Two horizontal cross members join the sides of a walker's steel frame at the front. They are 25 mm tubes with 1 mm wall, parallel, one above the other, with their axes 175 mm apart. I need the piece that ties them together at mid-span, so that they move as one when the panel on their front is knocked.

The panel and its boxes weigh about 4 kg. No user load is meant to pass through this piece. The frame is TIG welded, and the cross members' walls aren't opened there. The panel lies 13.5 mm or more in front of the tubes' axes, so stay behind that. The frame is powder coated afterwards. Quantity: 50 a year.

A 40 N panel hardly loads this piece, so weldability sets the section. I use the same 25 × 1 mm tube as the cross members, in S355. Equal walls heat evenly under the torch, and 12.5 mm of radius stays behind the panel.

The tube is sawn and both ends are coped to a 25 mm diameter, so it sits on the cross members without a gap. Between tubes of equal size a full cope would run out to a feather edge at the neighbour's axis. The ends therefore stop 5 mm short of that axis, which makes the piece 165 mm long overall.

Welding all round would close the tube and trap hot air, which blows through the last of the weld. A 3 mm vent through one wall at mid-length lets it out.

The model, in CadQuery:

```python
"""Upright."""

import cadquery as cq

TUBE_D = 25
CROSS_WALL = 1
CROSS_Z = (530, 705)
COPE_TIP = 5
VENT_D = 3


def coped(span, wall, d=TUBE_D, tip=COPE_TIP):
    """A tube along x that fits between two others, which stand along z a span apart."""
    tube = (
        cq.Workplane("YZ")
        .circle(d / 2)
        .circle(d / 2 - wall)
        .extrude(span / 2 - tip, both=True)
    )
    others = (
        cq.Workplane("XY")
        .pushPoints([(-span / 2, 0), (span / 2, 0)])
        .circle(TUBE_D / 2)
        .extrude(d, both=True)
    )
    return tube.cut(others)


part = coped(CROSS_Z[1] - CROSS_Z[0], CROSS_WALL)
part = part.cut(cq.Workplane("XZ").circle(VENT_D / 2).extrude(-TUBE_D))  # weld vent

result = part
```
